Under the edge of each pneumatic slide hangs a small block that tells inductive switches where the slide is. On one slide it also meets the end stop. Measured down from the slide's flat underside, the switch faces lie at 29.8 mm, and they sense steel within 5 mm. The absorber's 12 mm cap strikes along the travel, on an axis 13 mm down. Inboard, the side of a fixed beam runs past; outboard, the slide's edge ends 21 mm from that beam. About 15 kg arrives at 0.5 m/s with 129 N of thrust behind it and is stopped in 12 mm, which makes some 280 N. Three go into each robot, 900 a year, all alike.

The switches need steel and the absorber needs a solid face, so one plain steel block serves both. I saw it from bright S235 bar, 19.05 × 28.6 mm, and mill the face that takes the blow.

Hanging 28.6 mm down, it passes 1.2 mm above the switches, well inside their 5 mm range. The 19.05 mm width fits between beam and slide edge with 1.5 mm of running clearance at the beam, and the absorber's cap lands wholly on it.

Along the travel it is 25 mm long. Two M5 threads, 14 mm apart in that direction, resist the tipping: 280 N at 13 mm is 3.6 N m, which puts less than 200 N into the more loaded screw. The threads are 13 mm deep from the top. Tumbling takes off the burrs, and a black finish is enough indoors.

CAD program (OpenSCAD, mm):

```openscad
// Striker. Hangs from z = 0, under a slide's outboard edge.

$fn = 96;

eps = 0.01;

M5 = 5;
M5_PITCH = 0.8;
STRIKER = [19.05, 25, 28.575];
STRIKER_SCREW_Y = 7;
THREAD_DEPTH = 13;


// A hole down from z = 0.
module hole(d, depth) {
    translate([0, 0, -depth])
        cylinder(d = d, h = depth + eps);
}


// Blind threads, drilled four pitches deeper.
module tapped(m, pitch, depth) {
    hole(m, depth);
    hole(m - pitch, depth + 4 * pitch);
}


module striker() {
    difference() {
        translate([-STRIKER.x / 2, -STRIKER.y / 2, -STRIKER.z])
            cube(STRIKER);
        for (y = [-STRIKER_SCREW_Y, STRIKER_SCREW_Y])
            translate([0, y, 0])
                tapped(M5, M5_PITCH, THREAD_DEPTH);
    }
}


striker();
```
